An outrunner motor drives a drone's rotor directly. Its fixed part must carry stator and bearings, upright or upside down.

1. Datum: the mounting face, heights from there.
2. The mounting plate has a 44.3 mm centre hole and four 5.5 mm holes on a 60 mm circle, at 45° to the arm. It is 84 mm wide across the arm, and has two vents, 20 mm along the arm and 44 mm across, centred 41 mm to each side of the axis along the arm. M5 screws enter 7.2 mm.
3. The stator has a 44 mm bore and sits from 16 to 46 mm. Its windings reach down to 10 mm.
4. Two 17 × 35 × 10 mm bearings sit at 4 to 14 mm and 42 to 52 mm. The first holds the shaft both ways; the second floats on a 2 mm spring.
5. The turning bell is 114 mm across and starts at 10 mm.
6. Three 6.5 mm leads pass down 41 mm from the axis, along the arm.
7. Torque is 11 N m, 19 N m at peak. Thrust reaches 243 N.
8. The windings run hot and need air.
9. 960 are needed a year.

The bearings must share one axis with the stator, so this is a turned part: a flange with a tower. 6061 aluminium leads the stator's heat down into the flange.

The lower bearing is pressed into a 34.98 mm seat. Aluminium grows more than steel: 35 × 11e-6 × 60 K = 0.023 mm, which uses up the 0.02 mm of press. A shoulder above and a circlip below therefore hold the bearing, and thrust never relies on the fit. The upper seat is 35.03 mm, so that bearing can slide on its spring.

Outside, the tower is 43.94 mm for a bonded stator, with a shoulder at 16 mm. The wall round the upper bearing is about 4.5 mm.

The flange is 8 mm thick, which gives the M5 screws full thread and leaves 2 mm below the bell. Four windows let air and leads through. The 14 mm spokes between them hold the screws, and 19 N m puts only 158 N on each.

The part in OpenSCAD (millimetres):

```openscad
// Motor base.

$fn = 192;

LEAD_IN = 0.5;
MOTOR_D = 114;
BASE_T = 8;
PILOT_D = 44;
PILOT_H = 2;
BASE_PCD = 60;
BASE_SPOKES = 4;
BASE_SPOKE_W = 14;
BASE_WINDOW = [29, 51];
BEARING_D = 35;
BEARING_W = 10;
BEARING_Z = [4, 42];
BEARING_SHOULDER = 31;
BEARING_SEAT = BEARING_D - 0.02;
FLOATING_SEAT = BEARING_D + 0.03;
PRELOAD_H = 2;
CLIP_GROOVE_W = 1.6;
CLIP_GROOVE_D = 37;
STACK_FROM = 16;
STATOR_BORE = 44;
c = LEAD_IN;
eps = 0.01;
BASE_TOP = BEARING_Z[1] + BEARING_W;
STATOR_SEAT = STATOR_BORE / 2 - 0.03;

// Outlines (radius, z), running down the outside and back up the bore
BASE_UPPER = [
    [STATOR_SEAT - c, BASE_TOP],
    [STATOR_SEAT, BASE_TOP - c],
    [STATOR_SEAT, STACK_FROM],
    [STATOR_BORE / 2 + 2, STACK_FROM],
    [STATOR_BORE / 2 + 2, BASE_T],
    [MOTOR_D / 2 - c, BASE_T],
    [MOTOR_D / 2, BASE_T - c],
    [MOTOR_D / 2, 2]
];
BASE_LOWER = [
    [MOTOR_D / 2 - 2, 0],
    [PILOT_D / 2, 0],
    [PILOT_D / 2, c - PILOT_H],
    [PILOT_D / 2 - c, -PILOT_H]
];
BASE_LOWER_BORE = [
    [BEARING_SEAT / 2 + c, -PILOT_H],
    [BEARING_SEAT / 2, c - PILOT_H],
    [BEARING_SEAT / 2, BEARING_Z[0] + BEARING_W],
    [BEARING_SHOULDER / 2, BEARING_Z[0] + BEARING_W]
];
BASE_UPPER_BORE = [
    [BEARING_SHOULDER / 2, BEARING_Z[1] - PRELOAD_H],
    [FLOATING_SEAT / 2, BEARING_Z[1] - PRELOAD_H],
    [FLOATING_SEAT / 2, BASE_TOP - c],
    [FLOATING_SEAT / 2 + c, BASE_TOP]
];

function ray(angle, length = 1) = length * [cos(angle), sin(angle)];

// One of the vents between a motor's spokes, about the x axis.
module vent_window(radii, spokes, width, corner) {
    tip = [width / 2 / sin(180 / spokes), 0];
    offset(r = corner) offset(delta = -corner)
        intersection() {
            difference() {
                circle(radii[1]);
                circle(radii[0]);
            }
            polygon([
                tip,
                tip + ray(-180 / spokes, MOTOR_D),
                tip + ray(180 / spokes, MOTOR_D)
            ]);
        }
}

module base_window() {
    vent_window(BASE_WINDOW, BASE_SPOKES, BASE_SPOKE_W, 6);
}

module base() {
    difference() {
        rotate_extrude()
            polygon(concat(BASE_UPPER, BASE_LOWER, BASE_LOWER_BORE, BASE_UPPER_BORE));

        // Clip groove
        translate([0, 0, BEARING_Z[0] - CLIP_GROOVE_W])
            cylinder(d = CLIP_GROOVE_D, h = CLIP_GROOVE_W);

        // Vents
        for (i = [0 : BASE_SPOKES - 1])
            rotate([0, 0, 360 * i / BASE_SPOKES])
                translate([0, 0, -eps])
                    linear_extrude(BASE_T + 2 * eps)
                        base_window();

        // Screw holes, through the spokes
        for (i = [0 : 3])
            rotate([0, 0, 45 + 90 * i])
                translate([BASE_PCD / 2, 0, -eps])
                    cylinder(d = 5, h = BASE_T + 2 * eps);
    }
}

base();
```
